80,000 a year, four to a robot: the lower half of a plain bearing for the hinge of a pool cleaner's lid.

Take the hinge axis as datum. The pin offers 7 mm of length beside its arm, and tapers from 5.99 mm across there to 5.84 at its end. Above it, the deck already forms the upper half of a 6.3 mm bore, ending level with the axis. Two deck bosses, 6.6 mm across with pilots for 2.9 mm screws, end 3.2 mm below the axis, 8.5 mm ahead of it and 8.5 behind. There's nothing close below.

Normally it only holds the lid's weight. When somebody pushes the open lid against its stops, the pin presses down with 43 N. It sits under the deck, wet and out of the sun.

The piece is a small beam between two screws. 43 N in the middle of a 17 mm span gives 183 N mm. A plate 7 mm wide and 3.5 thick turns that into about 13 MPa, which is low for ASA, so no metal strap is needed.

The plate bears on the two bosses. A block on it rises 3.0 mm and carries a trough of 3.15 mm radius round the axis. The block stops 0.2 mm short of the deck's half, so tightening the screws clamps the plate to its bosses and never pinches the pin. The play, 0.3 mm beside the arm and nearly 0.5 at the pin's end, suits a hand-moved hinge that gets grit.

All its features face up or run straight through, so it is injection moulded in a plain two-part mould without slides. With 80,000 a year, that is where its cost is settled.

The model, in build123d:

```python
"""Hinge keeper. The lower half of a hinge's bearing. z = 0 is the plate's top, which seats on the bosses, 3.2 below the hinge axis; x runs along that axis. HINGE_Z and KEEPER_Z are heights in the robot."""

from build123d import *

DRAFT = 0.6
SMALL_CLEAR = 3.2
HINGE_Z = 239
HINGE_PIN = 6
KEEPER_Z, KEEPER_T, KEEPER_PITCH, KEEPER_W = HINGE_Z - HINGE_PIN / 2 - 0.2, 3.5, 17, 7


def rib(a, b, root, tip, t, draft=DRAFT):
    """A drafted rib along z between two points of the plan, t thick at its root."""
    way = Vector(b[0] - a[0], b[1] - a[1], 0)
    plane = Plane(((a[0] + b[0]) / 2, (a[1] + b[1]) / 2, root), x_dir=way, z_dir=(0, 0, tip - root))
    return Solid.extrude_taper(Face.make_rect(way.length, t, plane), Vector(0, 0, tip - root), draft)


def drum(at, r, half):
    return Solid.make_cylinder(r, 2 * half, Plane((-half, *at), x_dir=(0, 0, -1), z_dir=(1, 0, 0)))


with BuildPart() as keeper:
    with BuildSketch(Plane.XY.offset(-KEEPER_T)):
        SlotOverall(KEEPER_PITCH + KEEPER_W, KEEPER_W, rotation=90)
        with GridLocations(0, KEEPER_PITCH, 1, 2):
            Circle(SMALL_CLEAR / 2, mode=Mode.SUBTRACT)
    extrude(amount=KEEPER_T, taper=1)
    add(rib((0, -4.8), (0, 4.8), 0, HINGE_Z - KEEPER_Z - 0.2, KEEPER_W - 0.3))
    add(drum((0, HINGE_Z - KEEPER_Z), HINGE_PIN / 2 + 0.15, 4), mode=Mode.SUBTRACT)

result = keeper.part
```
